- Box for a drone's optics, turning about a tilt axis. Datum: middle of that axis; x left, y back, z up.
- Modules (width x height x length, nose): zoom 24 x 19 x 38, 16 mm; thermal 21 x 21 x 30, 16 mm; wide 12 x 14 x 16, 8 mm; rangefinder 12 x 16 x 34, 8 mm. Each nose is 1.4 mm long and 0.04 mm under the size given. All look forward, parallel, and give off about 4 W.
- Windows: 26 x 20 x 1 for zoom, 19 mm round x 1.2 for thermal, two 11 mm round x 0.8.
- Left: magnet ring 28 mm across at x 29 to 36, true to a 6.01 mm shaft ending at x 25; both bonded. The shaft is hollow: the optics' 1.2 mm lead enters the box through it, sealed by a rubber bush, 6.8 mm across when free, in the shaft's hole at x 22.5 to 24.9. A fixed lug behind the axis, 14° wide, reaches in to x 34.8 at 14.6 to 17 mm radius; tilt stops at +60° and -135°.
- Right: a bonded 6 mm pin ending at x -25.6, with a 0.5 mm chamfer.
- Rear lid: joint at y 27 on a 1.6 mm foam strip; M2 screws at (±24.6, 0) and (7, ±24.6).
- The surrounding fork leaves a 44.5 mm swing radius. Within 17 mm of the axis its sides stand at x ±37.
- Rain; 20,000 a year.

The optics must stay parallel and shed heat through a sealed wall, so I die-cast the box in A380 and machine only its fits and threads. It is 58 mm square and open at the back, so one core forms the room. Zoom sits over thermal on one side, and the two small modules share the other.

The front wall is 2.6 mm thick. The others are 1.6 mm at the rim, which matches the foam, and thicken forward with the core's draft. Reamed 16 and 8 mm bores centre the module noses, and a drafted rib beside each body sets its rotation. The windows sit in recesses, the thermal one on a raised boss.

The magnets' cup stands outside the left wall, so it takes no room from the optics. Its bore and the 6.03 mm shaft hole are cut in one set-up. The cup's rim is cut back to meet the stop lug.

Thirteen fins rise 2.6 mm from the top. Their rear corners swing at √(27² + 31.6²) = 41.6 mm, inside the 44.5 mm limit. Cooling at +50 °C is to be tested.

CAD program (FreeCAD, mm):

```python
"""Camera housing."""

import math
import FreeCAD as App
import Part
from FreeCAD import Vector

DRAFT = 1
DIE_DRAFT = 2.5
TILT_X = 41
TILT_RANGE = (-135, 60)
STOP_R, STOP_HALF, STOP_TOP = (14.6, 17), 7, 6.2  # the fixed lug runs in a cut-back of the cup's rim
CUP_D = 32.4
CUP_CORE = 26.8
CUP_BORE = 28.04
CUP_Z = (4.6, 12)
GIMBAL_SHAFT = (6, 4, 7.4)
BONDED_BORE = 6.03
IDLER_FLANGE = (11.2, 0.6)
PIVOT_L = 16
CAMERA_W = 58
CAMERA_FRONT = -25
CAMERA_BACK = 27
CAMERA_WALL = 1.6
ZOOM_AT, ZOOM, THERMAL_AT, THERMAL_D = (-9.5, 14), (26, 20), (-10, -13), (26, 19)
WIDE_AT, LASER_AT, SMALL_WINDOW, WINDOW_PANEL = (16, 14), (16, -14), 11, (16, 19, 2)
MODULES = {"zoom": (ZOOM_AT, (24, 19, 38), 16), "thermal": (THERMAL_AT, (21, 21, 30), 16), "wide": (WIDE_AT, (12, 14, 16), 8), "laser": (LASER_AT, (12, 16, 34), 8)}
FRONT_WALL = 2.6
LID_SCREWS, CAMERA_FINS = [(24.6, 0), (-24.6, 0), (7, 24.6), (7, -24.6)], [x * 3.6 for x in range(-6, 7)]


def outline(rectangle, z, grow=0.0):
    """A rectangle (u0, u1, v0, v1, corner radius) at height z, moved outward by grow."""
    u0, u1, v0, v1, radius = rectangle
    u0, u1 = min(u0, u1) - grow, max(u0, u1) + grow
    v0, v1 = min(v0, v1) - grow, max(v0, v1) + grow
    if not radius:
        return Part.makePolygon([Vector(u0, v0, z), Vector(u1, v0, z), Vector(u1, v1, z), Vector(u0, v1, z), Vector(u0, v0, z)])
    r = radius + grow
    corners = [(u0 + r, v0 + r, 180), (u1 - r, v0 + r, 270), (u1 - r, v1 - r, 0), (u0 + r, v1 - r, 90)]
    arcs = [Part.makeCircle(r, Vector(u, v, z), Vector(0, 0, 1), angle, angle + 90) for u, v, angle in corners]
    edges = []
    for arc, following in zip(arcs, arcs[1:] + arcs[:1]):
        edges += [arc, Part.makeLine(arc.Vertexes[-1].Point, following.Vertexes[0].Point)]
    return Part.Wire(edges)


def prism(rectangle, start, end, draft, grow=0.0, at=App.Placement()):
    """An outline drawn at start and carried to end, narrowing by the draft."""
    last = grow - abs(end - start) * math.tan(math.radians(draft))
    solid = Part.makeLoft([outline(rectangle, start, grow), outline(rectangle, end, last)], True, True)
    return solid.transformed(at.toMatrix())


def span(u0, u1, v0, v1, radius=0):
    return (u0, u1, v0, v1, radius)


def pad(width, height, radius=0, centre=(0, 0)):
    return span(centre[0] - width / 2, centre[0] + width / 2, centre[1] - height / 2, centre[1] + height / 2, radius)


def spun(profile, at, angle=360):
    """A solid of revolution from (radius, height)."""
    points = [Vector(r, 0, h) for r, h in profile]
    face = Part.Face(Part.makePolygon(points + points[:1]))
    return face.revolve(Vector(0, 0, 0), Vector(0, 0, 1), angle).transformed(at.toMatrix())


def peg(d, start, end, centre=(0, 0), draft=0.0, at=App.Placement()):
    """A round boss or hole of diameter d at start, narrowing by the draft toward end."""
    end_r = d / 2 - abs(end - start) * math.tan(math.radians(draft))
    return spun([(0, start), (d / 2, start), (end_r, end), (0, end)], at * App.Placement(Vector(*centre, 0), App.Rotation()))


def sector(radii, angles, heights, at):
    (r0, r1), (h0, h1) = radii, heights
    turned = at * App.Placement(Vector(0, 0, 0), App.Rotation(Vector(0, 0, 1), angles[0]))
    return spun([(r0, h0), (r1, h0), (r1, h1), (r0, h1)], turned, angles[1] - angles[0])


def drill_hole(d, depth, at):
    """A blind hole along -z, ending in the drill's point."""
    return spun([(0, 3), (d / 2, 3), (d / 2, -depth), (0, -depth - 0.3 * d)], at)


FLIP = App.Placement(Vector(0, 0, 0), App.Rotation(Vector(1, 0, 0), 180))


def magnet_cup(at):
    """The cup for the magnet ring, as cast."""
    return peg(CUP_CORE, CUP_Z[1], CUP_Z[0] - 1, draft=-1.5, at=at)


def stop_way(at, limits):
    """The cut-back in a cup's rim, whose ends meet the lug."""
    return sector((CUP_CORE / 2 - 1, STOP_R[1] + 2), (-limits[1] - STOP_HALF, STOP_HALF - limits[0]), (CUP_Z[0] - 0.5, STOP_TOP + 0.4), at)


def rotor_seat(at, depth, d):
    """The magnet ring's bore and the shaft's hole, cut in one set-up so that the ring runs true."""
    return peg(CUP_BORE, CUP_Z[1], CUP_Z[0] - 1, at=at).fuse(peg(d, CUP_Z[1], CUP_Z[1] + depth, at=at))


CAMERA_FACE = App.Placement(Vector(0, CAMERA_FRONT, 0), App.Rotation(Vector(1, 0, 0), 90))
CAMERA_SEAT = App.Placement(Vector(TILT_X, 0, 0), App.Rotation(Vector(0, 1, 0), -90))
CAMERA_IDLER = App.Placement(Vector(-TILT_X, 0, 0), App.Rotation(Vector(0, 1, 0), 90))
CAMERA_L = CAMERA_BACK - CAMERA_FRONT
CAMERA_STOPS = CAMERA_SEAT * App.Placement(Vector(0, 0, 0), App.Rotation(Vector(0, 0, 1), 90))
PIVOT_STEP = PIVOT_L - IDLER_FLANGE[1] - 0.4


def camera_room():
    return prism(pad(CAMERA_W, CAMERA_W, 5), -CAMERA_L - 1, -FRONT_WALL, 1.3, -CAMERA_WALL, CAMERA_FACE)


def camera_windows():
    """Each window's seat and the opening behind it."""
    seats = [prism(pad(*ZOOM, 2, ZOOM_AT), -1.1, 4, -DIE_DRAFT, 0.1, CAMERA_FACE), peg(THERMAL_D[1] + 0.2, 0.4, 4, THERMAL_AT, -DIE_DRAFT, CAMERA_FACE),
             *(peg(SMALL_WINDOW + 0.2, -1.1, 4, c, -DIE_DRAFT, CAMERA_FACE) for c in (WIDE_AT, LASER_AT))]
    return seats + [peg(bore - 1, -FRONT_WALL, 4, at, -DIE_DRAFT, CAMERA_FACE) for at, _, bore in MODULES.values()]


def camera_pins():
    return [peg(GIMBAL_SHAFT[0] - 0.9, 5, 20, draft=1.5, at=seat) for seat in (CAMERA_SEAT, CAMERA_IDLER)]


def camera_casting():
    rows = [(-CAMERA_L, 0), (-1.2, -0.9), (0, -2.1)]
    body = Part.makeLoft([outline(pad(CAMERA_W, CAMERA_W, 5), z, grow) for z, grow in rows], True, True)
    camera = body.transformed(CAMERA_FACE.toMatrix())
    camera = camera.fuse(peg(THERMAL_D[0], 0, 2.5, THERMAL_AT, 20, CAMERA_FACE)).removeSplitter()
    camera = camera.fuse([prism(span(x - 1, x + 1, 26, CAMERA_W / 2 + 2.6), -CAMERA_L, -6, 0.55, at=CAMERA_FACE) for x in CAMERA_FINS]).removeSplitter()
    camera = camera.fuse([peg(CUP_D + 0.4, CUP_Z[1] + 1.2, CUP_Z[0], draft=1.5, at=CAMERA_SEAT), peg(14, CUP_Z[1] + 1.2, CUP_Z[0] + 1, draft=5, at=CAMERA_IDLER)]).removeSplitter()
    camera = camera.cut(camera_room()).removeSplitter()
    # Pads for the tilt shafts and the lid's screws
    for x, z in LID_SCREWS:
        wide = 4.4 if z == 0 else 2.3
        rib = span(math.copysign(22.8, x), math.copysign(27.6, x), -wide, wide, 1) if z == 0 else span(x - wide, x + wide, math.copysign(22.6, z), math.copysign(27.6, z), 1)
        inside = prism(pad(CAMERA_W, CAMERA_W, 5), -CAMERA_L, 0, 1, -0.5, CAMERA_FACE)
        camera = camera.fuse(prism(rib, -CAMERA_L, -2, -DRAFT, at=CAMERA_FACE).common(inside)).removeSplitter()
    # A rib along each optical module clocks it, and its draft leads the module in
    for (x, z), (wide, high, _), _ in MODULES.values():
        edge = z - math.copysign(high / 2 + 0.03, z)
        rib = span(x - wide / 2 + 1, x + wide / 2 - 1, edge, edge - math.copysign(1.4, z))
        camera = camera.fuse(prism(rib, -FRONT_WALL, -FRONT_WALL - 2, DIE_DRAFT, at=CAMERA_FACE)).removeSplitter()
    camera = camera.cut([magnet_cup(CAMERA_SEAT), stop_way(CAMERA_STOPS, TILT_RANGE), *camera_windows(), *camera_pins()]).removeSplitter()
    return camera.cut([prism(pad(*WINDOW_PANEL, c), -0.5, 1, -DIE_DRAFT, at=CAMERA_FACE) for c in (WIDE_AT, LASER_AT)]).removeSplitter()


camera = camera_casting()
camera = camera.cut([rotor_seat(CAMERA_SEAT, 7.5, BONDED_BORE), peg(BONDED_BORE, 4, PIVOT_STEP, at=CAMERA_IDLER), drill_hole(5.8, PIVOT_STEP + 0.5, CAMERA_IDLER * FLIP)]).removeSplitter()
camera = camera.cut([peg(bore, -FRONT_WALL, 4, at, at=CAMERA_FACE) for at, _, bore in MODULES.values()]).removeSplitter()
camera = camera.cut([spun([(0, 1), (1, 1), (1, -6.4), (0, -7)], App.Placement(Vector(x, CAMERA_BACK, z), App.Rotation(Vector(1, 0, 0), -90))) for x, z in LID_SCREWS]).removeSplitter()

result = camera
Part.show(result)
```
